We need 3,000 a year of the piece that closes the tip of a laser engraver's arm, takes the pull of its belt and holds the end of a steel cover strip. The arm is 24 mm wide and 60 mm high; from the middle of its end face (x right, y into the arm, z up) it has M3 threads at x -2.5, z ±25, and a slot 46 mm high in its left wall; inside, the bosses round those threads reach in to z ±22.2, from x -5.3 to 0.3. The belt's idler sits in a fork whose back stands at y 15 and is drawn outwards by two M3 screws at x -7 and 2, z 0, with up to 80 N together, against a belt that pulls at x 0; the strip, 34 mm wide and 0.3 thick, lies with its underside at x -10.5 and is held at y 6 by two M3 screws at z ±9, under a clamp 11 mm long that ends level with the arm's left face.

The cap has to be a cover and, inside the arm, a seat for the strip. A T-shaped extrusion in aluminium 6063-T6 gives both at once: it is sawn to length, and only outline, holes and the tongue's ends are milled.

The plate is 24 x 60 x 5 mm, flush with the arm. Its four screw heads sink 3.2 mm deep, which leaves at least 1.8 mm under each, ample for the draw screws: with the belt pulling at x 0, the one at x 2 takes 80 x 7/9 = 62 N and the other 18 N.

The tongue is 12 mm long, so the 11 mm clamp lies wholly on it, and 3 mm remain before the fork for tightening the belt. Its outer face lies at x -10.5, where the strip needs it. It is 6.5 mm thick, enough for the strip's M3 threads and for one draw screw, which passes lengthwise between them. At 44 mm high it clears the slot by 1 mm at each end, and the arm's screw bosses by only 0.2 mm. Its two roots have a radius of 0.4 mm, since the die can't give them sharper; it ends 0.1 mm short of the clamp.

CAD program (build123d, mm):

```python
"""Arm cap."""

import math
from typing import NamedTuple
from build123d import *

RIGHT = (1, 0, 0)
BACK = (0, 1, 0)
PITCH = {2: 0.4, 3: 0.5, 4: 0.7}  # metric coarse threads
CLEAR = {2: 2.4, 3: 3.4, 4: 4.5}  # clearance holes
EDGE, CORNER, DIE_R = 0.5, 1, 0.4  # bright chamfers; upright corners; least radius of an extrusion die
STRIP_T = 0.3
STRIP_PITCH = 18
CLAMP_T = 1.2
STRIP_DOWN = CLAMP_T + STRIP_T  # the strip's underside below the housing's face
DRAW_W = (-7, 2)
ARM_W = 24
ARM_H = 60
ARM_TIP = -535
ARM_PORT = (-2.5, 25)
TIP_T, TONGUE_L, TONGUE_X, TONGUE_H, TIP_CLAMP_Y, TIP_HEAD = 5, 12, -4, 44, -524, (6, 3.2)
ARM_END = ARM_TIP + TIP_T
STRIP_X = STRIP_DOWN - ARM_W / 2


class Bore(NamedTuple):
    """A hole from its mouth, along a direction. kind: drill, tap or ream; sink: a countersink's diameter; head: a counterbore's diameter and depth."""
    at: tuple
    along: tuple
    d: float
    depth: float
    kind: str = "drill"
    through: bool = True
    sink: float = 0
    head: tuple = None
    pitch: float = 0
    flat: bool = False

    @property
    def core(self):
        return self.d - (0.2 if self.kind == "ream" else self.pitch)

    @property
    def drilled(self):
        return self.depth + (0 if self.through else 1 if self.kind == "ream" else 1.6 * self.pitch)

    def seat(self, out=0):
        """Where a screw's head bears, `out` before the mouth."""
        return Plane(Vector(self.at) + Vector(self.along) * ((self.head[1] if self.head else 0) - out), z_dir=-Vector(self.along)).location


def tapped(at, along, m, depth, through=True, pitch=None, **more):
    return Bore(at, along, m, depth, "tap", through, pitch=pitch or PITCH[m], **more)


def cut_holes(holes):
    below = (Align.CENTER, Align.CENTER, Align.MAX)
    alike = {}
    for hole in holes:
        alike.setdefault(hole._replace(at=None, along=None), []).append(Plane(hole.at, z_dir=-Vector(hole.along)).location)
    for hole, mouths in alike.items():
        with Locations(*mouths):
            Cylinder(hole.d / 2, hole.depth, align=below, mode=Mode.SUBTRACT)
            if hole.drilled > hole.depth:
                Cylinder(hole.core / 2, hole.drilled, align=below, mode=Mode.SUBTRACT)
            if hole.head:
                Cylinder(hole.head[0] / 2, hole.head[1], align=below, mode=Mode.SUBTRACT)
            if hole.sink:
                Cone(0, hole.sink / 2, hole.sink / 2, align=below, mode=Mode.SUBTRACT)


def outline(corners, radius=0):
    """A flat shape through corners (u, v) or (u, v, radius)."""
    with BuildSketch() as flat:
        area = sum(a[0] * b[1] - a[1] * b[0] for a, b in zip(corners, corners[1:] + corners[:1]))
        Polygon(*[c[:2] for c in (corners if area > 0 else corners[::-1])], align=None)
        for r in sorted({(*c, radius)[2] for c in corners} - {0}):
            spots = [c[:2] for c in corners if (*c, radius)[2] == r]
            fillet([v for v in flat.vertices() if any(math.dist((v.X, v.Y), s) < 1e-4 for s in spots)], r)
    return flat.sketch


def oblong(u0, u1, v0, v1, r=0):
    return [(u0, v0, r), (u1, v0, r), (u1, v1, r), (u0, v1, r)]


def both(size):
    return (-size / 2, size / 2)


def break_ends(part, axis, ends=(0, -1), size=EDGE):
    """Chamfers the outer edge of a section's ends."""
    for end in ends:
        chamfer(part.faces().sort_by(axis)[end].outer_wire().edges(), size)


ARM_PORTS = [(ARM_PORT[0], z) for z in both(2 * ARM_PORT[1])]
TIP_OUTLINE = oblong(*both(ARM_W), *both(ARM_H), CORNER)
TIP_SCREWS = [Bore((x, -TIP_T, z), BACK, CLEAR[3], TIP_T, head=TIP_HEAD) for x, z in ARM_PORTS]
Y_DRAW_HOLES = [Bore((w, -TIP_T, 0), BACK, CLEAR[3], TIP_T + (TONGUE_L if w < TONGUE_X else 0), head=TIP_HEAD) for w in DRAW_W]
TONGUE_TAPS = [tapped((STRIP_X, TIP_CLAMP_Y - ARM_END, z), RIGHT, 3, TONGUE_X - STRIP_X) for z in both(STRIP_PITCH)]
# The tongue carries the strip's end. Its outline starts 1 deep in the plate, so that the two roots can be rounded.
TONGUE_OUTLINE = [(TONGUE_X + 1, -1), (TONGUE_X + 1, 0), (TONGUE_X, 0, DIE_R), (TONGUE_X, TONGUE_L, DIE_R),
                  (STRIP_X, TONGUE_L, DIE_R), (STRIP_X, 0, DIE_R), (STRIP_X - 1, 0), (STRIP_X - 1, -1)]

with BuildPart() as cap:
    extrude(Plane.XZ * outline(TIP_OUTLINE), TIP_T)
    break_ends(cap, Axis.Y, [0])
    extrude(outline(TONGUE_OUTLINE), TONGUE_H / 2, both=True)
    cut_holes(TIP_SCREWS + Y_DRAW_HOLES + TONGUE_TAPS)

result = cap.part
```
